Bottom plate of an indoor delivery robot; 500 a year. Datum: centre of its underside, y rearward, z up, mm.

- Front castors sweep radius 41 round (±126,−154). Each hangs from M6 screws at (±178.2,−144.8), (±112.3,−102.8), (±88.5,−191.5), lifting up to 400 N, 20 off the swivel axis in any direction.
- Rear castors sweep radius 48 round (±111,147).
- Tyres fill x 139–189, y −81–91, and move 10.5 up and down, with it 6.5 forward as they rise and 5 back as they drop; arms and leads x 76–137, y −64–40.
- Posts: M8 at (±160,−100), (±96.75,80), (±124.75,80).
- Arm pivots: M5 at (±132,−82), (±89,−88), (±89,−76).
- Battery: M5 at (±55,−23.5), (±55,166.5).
- Bumper: M5 at (±68,−135); it stops against the front edge, y −204.
- Electronics: M4 at (±56,−165), (±56,−115); M3 at (±70,−183), (±70,−93).
- Leads: holes 10 across at (±88,−106), 18 at (−42,−74); terminals pass 24 wide behind y 196.
- Skirt, 3 thick, uneven inside: M4 screws enter its outside at (±199,−110,−25), (±52,212,−25), (±207,103,−32).

Nearly everything bolts to one level, so a single laser-cut sheet can locate it all. I take mild steel S235, 6 mm thick: it holds cut threads from M3 to M6 without nuts, and its mass lies low.

The rooms for wheels and arms leave a waist 152 mm wide. With the robot tipped onto its front castors, these lift with 800 N, at most 214 mm ahead of the waist's rear end, and bend it there with 171 N·m. Over 152 × 6² / 6 = 912 mm³ that is 188 MPa, below the yield strength of 235 MPa.

The plate is 384 × 408 mm, which puts its front edge at y −204 for the bumper. The castor openings have radii of 43 and 51 mm.

Six tabs bent down from the edge reach the skirt's screws, so no separate brackets are needed. They are tapped M4 and stand 2.5 mm off the skirt's inside, which leaves room for soft washers against its uneven wall. Four tabs are 24 mm wide, the two behind the wheels 12 mm. Their inner bend radius equals the thickness, with relief cuts 6 mm wide beside each.

CAD program (CadQuery, mm):

```python
"""Base plate."""

import math
import cadquery as cq

SIDES = (1, -1)  # left, right
CLEAR = {2: 2.4, 3: 3.4, 4: 4.5, 5: 5.5, 6: 6.6, 8: 9, 12: 13}  # clearance holes
SKIRT_Z, BASE_TOP = 26, 202
BASE_W = 390
BASE_L = 416
BASE_DRAFT, SHELL_T = 1.5, 3
BULGE_X = 207.5
BULGE_DRAFT = 1
SKIRT_SCREW_Y, SKIRT_SCREW_Z, BULGE_SCREW_Y, BULGE_SCREW_Z = -110, 45, 103, 38  # ahead of each wheel and behind it
SKIRT_SCREW_X = 52  # two more beside the dock contacts
SKIRT_GAP = 2.5
DOOR_Y = 203
FEELER_SCREWS = [(side * 68, -135) for side in SIDES]
PLATE_Z, PLATE_T, PLATE_W, PLATE_L, PLATE_RS = 70, 6, 384, 408, (56, 68)  # corner radii in front and behind
TAB_WS, TAB_TIP, TAB_RELIEF = (24, 24, 24, 24, 12, 12), 10, 6  # tabs that hold the skirt: their widths, and how far they reach below the screw
TERMINAL_NOTCH = (24, 196)  # the dock terminals pass deck and plate here as the shell is lowered: width and floor
POSTS = [(side * 160, -100) for side in SIDES]
BUMPER_LEAD, LEAD_HOLE, DOCK_LEAD, DOCK_HOLE = (88, -106), 10, (-42, -74), 18
BATTERY = (134, 252, 102)
FOAM = (100, 30, 8)
FOAM_SQUEEZE = 2.5
BATTERY_FRONT = DOOR_Y - FOAM[2] + FOAM_SQUEEZE - BATTERY[1]
BAY_STUDS = (110, 190)
DRIVER_Y = -140
DRIVER_HOLES = (112, 50)
AXLE_Y = 5
PIVOT_Y = -82
ARM_X = 112
ARM_W = 27.5
PLATE_ROOMS = [(137, -89, 100, 14), (76, -64, 40, 5)]  # for the wheel, and for arm, link and motor lead: inner edge, front, rear and corner radius
FORK_GAP = 30
FORK_OUT = 10
FORK_IN = 16
FORK_PITCH = 12
FORK_HOLES = [(-(FORK_GAP + FORK_OUT) / 2, 0), *(((FORK_GAP + FORK_IN) / 2, y * FORK_PITCH / 2) for y in SIDES)]
FRONT_CASTOR, REAR_CASTOR_Y = (126, -154), 143  # as far out as they can swivel in bumper and skirt
CASTOR_ROOMS, CASTOR_ROOM_SHIFT = (43, 51), 4  # radii of their openings in the base plate; the rear ones lie further back, where the rocker swings them
BRIDGE_R = 53
BRIDGE_ANGLES = (10, 105, 225)
ROCKER_W = 25
ROCKER_Y = 80
ROCKER_X = ARM_X - ARM_W / 2 + ROCKER_W / 2
ROCKER_POST_PITCH = 28
POWER_BOARD_AT = (0, -138)
POWER_BOARD_HOLES = (140, 90)


def sin(degrees):
    return math.sin(math.radians(degrees))


def cos(degrees):
    return math.cos(math.radians(degrees))


def tan(degrees):
    return math.tan(math.radians(degrees))


def grid(middle, pitch):
    """The four holes of a rectangular pattern."""
    return [(middle[0] + i * pitch[0] / 2, middle[1] + j * pitch[1] / 2) for j in SIDES for i in SIDES]


def flare(z):
    """How far the base shell stands out at this height, beyond its top."""
    return (BASE_TOP - z) * tan(BASE_DRAFT)


def side_wall(side, y, z):
    return cq.Plane((side * (BASE_W / 2 + flare(z)), y, z), (0, side, 0), (side * cos(BASE_DRAFT), 0, sin(BASE_DRAFT)))


def crest(side, y, z):
    """On a wheel bulge."""
    return cq.Plane((side * (BULGE_X - (z - SKIRT_Z) * tan(BULGE_DRAFT)), y, z), (0, side, 0), (side * cos(BULGE_DRAFT), 0, sin(BULGE_DRAFT)))


def rear_wall(x, z):
    return cq.Plane((x, BASE_L / 2 + flare(z), z), (-1, 0, 0), (0, cos(BASE_DRAFT), sin(BASE_DRAFT)))


SKIRT_SCREWS = [*(side_wall(side, SKIRT_SCREW_Y, SKIRT_SCREW_Z) for side in SIDES), *(rear_wall(side * SKIRT_SCREW_X, SKIRT_SCREW_Z) for side in SIDES),
                *(crest(side, BULGE_SCREW_Y, BULGE_SCREW_Z) for side in SIDES)]
ROCKER_POSTS, REAR_CASTORS = ([(side * ROCKER_X, y) for side in SIDES] for y in (ROCKER_Y, REAR_CASTOR_Y))
FRONT_CASTORS, BRIDGE_FEET = [(side * FRONT_CASTOR[0], FRONT_CASTOR[1]) for side in SIDES], [(BRIDGE_R * cos(a), BRIDGE_R * sin(a)) for a in BRIDGE_ANGLES]
CASTOR_BOLTS = [(side * (FRONT_CASTOR[0] + x), FRONT_CASTOR[1] + y) for side in SIDES for x, y in BRIDGE_FEET]
ROCKER_BOLTS = [(x + end * ROCKER_POST_PITCH / 2, y) for x, y in ROCKER_POSTS for end in SIDES]
FORK_BOLTS = [(side * (ARM_X - x), PIVOT_Y + y) for side in SIDES for x, y in FORK_HOLES]
BAY_BOLTS = grid((0, BATTERY_FRONT + BATTERY[1] / 2), BAY_STUDS)


def bent_tab(plane, wide, turn, length, t=PLATE_T, r=PLATE_T):
    """A tab with its root, bent down by that angle; drawn from the side, x outwards and y up."""
    def on_bend(radius, angle):
        return radius * sin(angle), radius * cos(angle) - r

    return (
        cq.Workplane(plane)
        .moveTo(-3, 0)
        .lineTo(-3, t)
        .lineTo(0, t)
        .threePointArc(on_bend(r + t, turn / 2), on_bend(r + t, turn))
        .line(length * cos(turn), -length * sin(turn))
        .line(-t * sin(turn), -t * cos(turn))
        .lineTo(*on_bend(r, turn)) if False else
        cq.Workplane(plane)
        .moveTo(-3, 0)
        .lineTo(-3, t)
        .lineTo(0, t)
        .threePointArc(on_bend(r + t, turn / 2), on_bend(r + t, turn))
        .line(length * cos(turn), -length * sin(turn))
        .line(-t * sin(turn), -t * cos(turn))
        .lineTo(*on_bend(r, turn))
        .threePointArc(on_bend(r, turn / 2), (0, 0))
        .close()
        .extrude(wide / 2, both=True)
    )


tabs = []  # the side view of each tab, from the underside of the plate where its bend starts, and the tab's width, angle and length
for wall, wide in zip(SKIRT_SCREWS, TAB_WS):
    up = cq.Vector(0, 0, 1)
    out, turn = cq.Vector(wall.zDir.x, wall.zDir.y, 0).normalized(), math.degrees(wall.zDir.getAngle(up))
    screw = wall.origin - wall.zDir * (SHELL_T + SKIRT_GAP)
    drop = PLATE_Z - PLATE_T - screw.z
    root = screw - out * (2 * PLATE_T / sin(turn) + drop / tan(turn))
    tabs.append((cq.Plane((root.x, root.y, 0), out, out.cross(up)), wide, turn, drop + TAB_TIP))

plate = cq.Workplane().rect(PLATE_W, PLATE_L).extrude(PLATE_T)
for end, r in zip("<>", PLATE_RS):
    plate = plate.edges("|Z").edges(end + "Y").fillet(r)

for x, front, rear, r in [*PLATE_ROOMS, (tabs[0][0].origin.x - 3, SKIRT_SCREW_Y + TAB_WS[0] / 2, AXLE_Y, 5)]:  # the last joins a tab's relief to the wheel's room
    room = cq.Workplane().box(PLATE_W - 2 * x, rear - front, PLATE_T, centered=(True, True, False)).edges("|Z").fillet(r)
    for side in SIDES:
        plate = plate.cut(room.translate((side * PLATE_W / 2, (front + rear) / 2, 0)))

notch = cq.Workplane().box(TERMINAL_NOTCH[0], 20, PLATE_T, centered=(True, False, False)).edges("|Z").fillet(3)
plate = plate.cut(notch.translate((0, TERMINAL_NOTCH[1], 0)))

for d, holes in ((2 * CASTOR_ROOMS[0], FRONT_CASTORS), (2 * CASTOR_ROOMS[1], [(x, y + CASTOR_ROOM_SHIFT) for x, y in REAR_CASTORS]),
                 (LEAD_HOLE, [(side * BUMPER_LEAD[0], BUMPER_LEAD[1]) for side in SIDES]), (DOCK_HOLE, [DOCK_LEAD]),
                 (CLEAR[8], POSTS + ROCKER_BOLTS), (CLEAR[5], FORK_BOLTS + BAY_BOLTS), (6, CASTOR_BOLTS), (5, FEELER_SCREWS),
                 (4, grid((0, DRIVER_Y), DRIVER_HOLES)), (3, grid(POWER_BOARD_AT, POWER_BOARD_HOLES))):
    plate = plate.cut(cq.Workplane().pushPoints(holes).circle(d / 2).extrude(PLATE_T))

for tab, wide, turn, length in tabs:
    relief = cq.Workplane(tab).center(12, PLATE_T / 2).rect(30, PLATE_T).extrude(wide / 2 + TAB_RELIEF, both=True)
    plate = plate.cut(relief).union(bent_tab(tab, wide, turn, length))

for wall in SKIRT_SCREWS:
    hole = cq.Workplane(wall).circle(2).extrude(-(SHELL_T + SKIRT_GAP + PLATE_T + 1))
    plate = plate.cut(hole.translate((0, 0, -PLATE_Z)))

result = plate
```
